A flap is needed to keep room light out of a plate reader's measuring chamber and to let a motor drawer push its way out. It turns on a fixed 2 mm pin; from the pin's axis at mid-width take x across, y up and z inward with the flap shut, in mm. The frame's recess is 123 wide, ends at y 48, and has its floor at z 4.5. In that floor is the mouth, from x -56 to 53 and y 5.5 to 34.5. The drawer's nose, from x -55 to 52, meets the flap up to y 22.5 and then slides out over it, with its underside at y 6.5. A torsion spring round the pin shuts the flap with about 6 to 17 N mm; its 0.6 mm leg reaches to y 8.5 at x 47, z 1.8. A switch behind the frame senses a 3 x 2 magnet at (-30, 40). It must also open by hand. 1,200 a year, from tools without side cores.

Light must not leak round the edge, and the drawer must not scrape the whole face. Black ABS, moulded flat, gives both a sealing rim and runners in one piece.

The flap is 122 mm wide, 0.5 mm clear of the recess at each side and at the top. Its plate is 2.5 mm thick, with a rim to 4.5 mm that lands on the recess floor all round the mouth. Two skids, 3 mm wide at x ±47 and as high as the rim, take the drawer's push and keep the nose off the thin plate.

The knuckles are 3 mm long at the two ends, which leaves the middle of the pin free for the spring. Their 2.2 mm bores and the 0.8 mm hole for the spring's leg run across the tool's pull, so they are drilled afterwards. The leg's hole runs into the root of a skid, where there is enough material.

The magnet is bonded in a shallow seat and stays below the rim. A 14 mm groove near the outer top edge takes a fingernail.

CAD program (OpenSCAD, mm):

```openscad
// Door.

$fn = 96;

FRAME_BACK = 3;
HINGE_X = 436.5;
PIN_D = 2;
DOOR_L = 47.5;
DOOR_W = 122;
DOOR_T = 2.5;
DOOR_HEEL = 3.2;
SKID_Y = 47;
COIL_R = 1.8;
COIL_LEG = 8.5;
MAGNET = [3, 2];
DOOR_MAGNET = [-30, 40];
CHAMBER_X = [79, 429];
DOOR_H = HINGE_X - CHAMBER_X[1] - FRAME_BACK;
eps = 0.01;

// A rounded rectangle at z = 0, extruded with draft.
// The same draft carries on below z = 0 by the length "over".
module prism(xs, ys, height, taper, r, over = 0) {
    hull()
        for (x = [xs[0] + r, xs[1] - r], y = [ys[0] + r, ys[1] - r])
            translate([x, y, -over])
                cylinder(h = height + over,
                         r1 = r + over * tan(taper),
                         r2 = r - height * tan(taper));
}

module nail_groove() {
    // For opening the door with the power off
    prism([38, 52], [DOOR_L - 3.2, DOOR_L - 1.2], 1.5, 0.5, 0.5, eps);
}

module knuckle() {
    translate([DOOR_W / 2 - 3.2, 0, 0])
        rotate([90, 0, 90])
            linear_extrude(3)
                union() {
                    circle(DOOR_HEEL - 0.2);
                    square([DOOR_HEEL + 2, DOOR_HEEL - 0.2]);
                }
}

// A flap with a raised rim that shuts out light, and two skids that the drawer pushes on.
module door_moulding() {
    difference() {
        prism([-DOOR_W / 2, DOOR_W / 2], [DOOR_HEEL, DOOR_L], DOOR_H, 1, 1.5);
        nail_groove();
        for (span = [[DOOR_T - DOOR_W / 2, -SKID_Y - 1.5],
                     [1.5 - SKID_Y, SKID_Y - 1.5],
                     [SKID_Y + 1.5, DOOR_W / 2 - DOOR_T]])
            translate([0, 0, DOOR_H])
                mirror([0, 0, 1])
                    prism(span, [DOOR_HEEL + 2, DOOR_L - DOOR_T], DOOR_H - DOOR_T, 1, 1, eps);
        translate([DOOR_MAGNET[0], DOOR_MAGNET[1], DOOR_T - 0.5])
            cylinder(h = 0.5 + eps, d = MAGNET[0] + 0.1);
    }
    knuckle();
    mirror([1, 0, 0]) knuckle();
}

difference() {
    door_moulding();

    // Bores for the hinge pin, one in each knuckle
    for (s = [-1, 1])
        translate([s * DOOR_W / 2, 0, 0])
            rotate([0, -90 * s, 0])
                cylinder(h = 4, d = PIN_D + 0.2);

    // Leg of the coil spring
    translate([SKID_Y, DOOR_HEEL, COIL_R])
        rotate([-90, 0, 0])
            cylinder(h = COIL_LEG - DOOR_HEEL + 1, d = 0.8);
}
```
